Below a floor-standing enclosure's door there is a 17 mm gap down to the cabinet's flat base. Please design the strip that dresses it. Heights count from the base, depths back from the plane of the door's face.

Two M4 screws hold the strip, 224 mm either side of the middle and 18 mm deep. It rests there on spacers 10 mm across and 6.5 mm high. The screws' hexagon heads are 2.8 mm high and must be reached with a spanner while the door hangs. The cabinet frame's front is 36 mm deep, and the strip should close against it. The door swings over the strip, so all of it stays below 17 mm. The width available is 475 mm. Floors get wet. Quantity: 3,000 a year.

The strip is a step folded from one sheet: a nose down to the base, a flat tread, and an upstand against the frame. I use 1.5 mm DC01, laser cut, bent twice and powder coated against the wet floor.

The spacers set the tread: 6.5 + 1.5 = 8 mm high. The nose drops that full height and stands on the base, so the front edge is carried as well as the two screw points. A screw head ends at 10.8 mm, which leaves 6.2 mm under the door for a spanner.

The upstand rises to 16 mm, 1 mm below the door's lower edge, and its back lies at 36 mm, on the frame. Besides closing the gap, it stiffens the long tread.

The strip is 472 mm long at the front and narrows to 454 mm at the back. The screw holes are 4.5 mm.

CAD program (build123d, mm):

```python
"""Sill strip. A step under the door, its upstand against the frame, screwed down over two spacers to the cabinet's flat base."""

from build123d import *

SHEET = 1.5
CABINET_DEPTH = 36
SILL_L, SILL_H, SILL_NOSE, SILL_HOLE = 472, 8, 11, 4.5
SILL_SCREWS = [(x, 18) for x in (-224, 224)]
SILL_TOP = 16
SILL_BACK = 454
SILL_NECK = 30


def folded(points, t, r):
    """Section of a sheet, bent to the inside radius r, that lies to the left of a line through the points."""
    p = [Vector(q) for q in points]
    radii = [r + t if (b - a).cross(c - b).Z > 0 else r for a, b, c in zip(p, p[1:], p[2:])]
    with BuildSketch(mode=Mode.PRIVATE) as section:
        with BuildLine():
            FilletPolyline(points, radius=radii)
            offset(amount=t, side=Side.LEFT)
        make_face()
    return section.sketch


def sill_outline(near, far):
    half = [(SILL_L / 2, near), (SILL_L / 2, SILL_NOSE), (SILL_BACK / 2, SILL_NECK), (SILL_BACK / 2, far)]
    return half + [(-x, y) for x, y in reversed(half)]


upstand = CABINET_DEPTH - SHEET
with BuildPart() as sill:
    with BuildSketch(Plane.YZ):
        add(folded([(upstand, SILL_TOP), (upstand, SILL_H), (0, SILL_H), (0, 0)], SHEET, SHEET))
    extrude(amount=SILL_L / 2, both=True)
    with BuildSketch():
        Polygon(sill_outline(0, CABINET_DEPTH), align=None)
    extrude(amount=SILL_TOP, mode=Mode.INTERSECT)
    with Locations(SILL_SCREWS):
        Hole(SILL_HOLE / 2)

result = sill.part
```
